An 8 kg battery is lowered by hand into a drone's cradle, and this guide leads its left side down and locks it. Heights are from the cradle's floor, depths from the inner face of its upright side, where two M5 bolts enter on the guide's centre line at 96 and 114 mm. The pack's side runs 11 mm from that face and has an open groove here, 57 mm wide, whose bottom runs 18.5 mm from the face. Its right-hand groove is only 37 mm wide, and a pack turned round must not go in. At 154 mm, above the cradle's side, an M10 × 1 spring plunger with 17 mm of body passes through; its 5 mm pin catches the pack and may see 140 N in a bounce. The pack often arrives askew, in dust and rain. We build 2,000 drones a year.

Width does the keying. The guide is 56 mm wide at its back and narrows toward the pack by 1° of draft a side, so it runs in its own groove with 0.7 to 0.8 mm a side, but a reversed pack brings the 37 mm groove over it and stops on top.

It is moulded in glass-filled nylon as an open box, 18 mm deep with 2.5 mm walls, crossed by 2 mm ribs. The open side faces the pack, so the nuts of both M5 bolts sit inside on the floor, between two ribs and clear of the moving battery.

The plunger needs thread over its whole body, so a 17 mm boss rises there, tapped M10 × 1 after moulding. A rib ties it to both side walls, but the pin's 140 N pulls upward, across the rib's thin 2 mm, so the floor has to carry it. 140 N × 19 mm is 2.7 N m, which bends the 2.5 mm floor above and below the boss, 17 mm wide, to about 75 MPa at worst. Damp glass-filled nylon breaks near 100 MPa, so it holds.

The guide runs from 24 to 176 mm. At the top its corners are cut back 7 mm a side and its face slopes back 5 mm over the last 12 mm, so a crooked pack finds its way on.

The part in build123d (millimetres):

```python
"""Battery guide."""

from build123d import *

BAY_BOLTS = [(0, 96), (0, 114), (-40, 90)]  # forward of the bay's middle, over its floor
GUIDE_W = {1: 36, -1: 56}  # right and left: a pack that is turned round stops on top of the wide one
GUIDE_DEPTH = 18
GUIDE_LOW = 24
GUIDE_TOP = 176
GUIDE_WALL = 2.5
GUIDE_LEAD = 5
GUIDE_LEAD_L = 12
LOCK_SIDE = -1
LOCK_Z = 154
CLEAR = {3: 3.4, 4: 4.5, 5: 5.5, 6: 6.6, 8: 8.2}


def outline(points, plane=Plane.XZ, radius=0):
    """A closed polygon on a plane; with a radius its corners are rounded."""
    with BuildSketch(plane) as sketch:
        with BuildLine():
            Polyline(*points, close=True)
        make_face()
        if radius:
            fillet(sketch.vertices(), radius)
    return sketch.sketch


def rounded(width, height, radius, z=0, at=((0, 0),)):
    """Rounded rectangles at height z."""
    with BuildSketch(Plane.XY.offset(z)) as sketch:
        with Locations(*at):
            RectangleRounded(width, height, radius)
    return sketch.sketch


def circles(d, z=0, at=((0, 0),)):
    """Circles at height z."""
    with BuildSketch(Plane.XY.offset(z)) as sketch:
        with Locations(*at):
            Circle(d / 2)
    return sketch.sketch


def guide_moulding(side):
    """z runs from the cradle's side toward the battery, y up."""
    half, middle = GUIDE_W[side] / 2, [(0, LOCK_Z)]
    shape = lambda inset: [(inset - half, GUIDE_LOW + inset), (half - inset, GUIDE_LOW + inset), (half - inset, GUIDE_TOP - 20), (half - 7 - inset, GUIDE_TOP - inset),
                           (7 + inset - half, GUIDE_TOP - inset), (inset - half, GUIDE_TOP - 20)]
    with BuildPart() as part:
        extrude(outline(shape(0), Plane.XY, 6), GUIDE_DEPTH, taper=1)
        with BuildPart(mode=Mode.SUBTRACT):
            extrude(outline(shape(GUIDE_WALL), Plane.XY.offset(GUIDE_DEPTH), 4), GUIDE_WALL - GUIDE_DEPTH, taper=1)
            extrude(rounded(2 * half, 2, 0.6, 0, [(0, y) for y in (54, 82, 128, LOCK_Z)]), GUIDE_DEPTH - 4, taper=1, mode=Mode.SUBTRACT)
            if side == LOCK_SIDE:
                extrude(circles(17, 0, middle), GUIDE_DEPTH - 1, taper=1, mode=Mode.SUBTRACT)
        lead_in = [(GUIDE_TOP - GUIDE_LEAD_L, GUIDE_DEPTH), (GUIDE_TOP, GUIDE_DEPTH - GUIDE_LEAD), (GUIDE_TOP, GUIDE_DEPTH)]
        extrude(outline(lead_in, Plane.YZ), half, both=True, mode=Mode.SUBTRACT)
        extrude(circles(CLEAR[5], 0, BAY_BOLTS[:2]), GUIDE_WALL, mode=Mode.SUBTRACT)
        if side == LOCK_SIDE:
            extrude(circles(8.6, GUIDE_DEPTH, middle), -GUIDE_DEPTH, taper=0.6, mode=Mode.SUBTRACT)
    return part.part


with BuildPart() as part:
    add(guide_moulding(LOCK_SIDE))
    extrude(circles(10, 0, [(0, LOCK_Z)]), GUIDE_DEPTH, mode=Mode.SUBTRACT)  # M10 x 1 for the index plunger

result = part.part
```
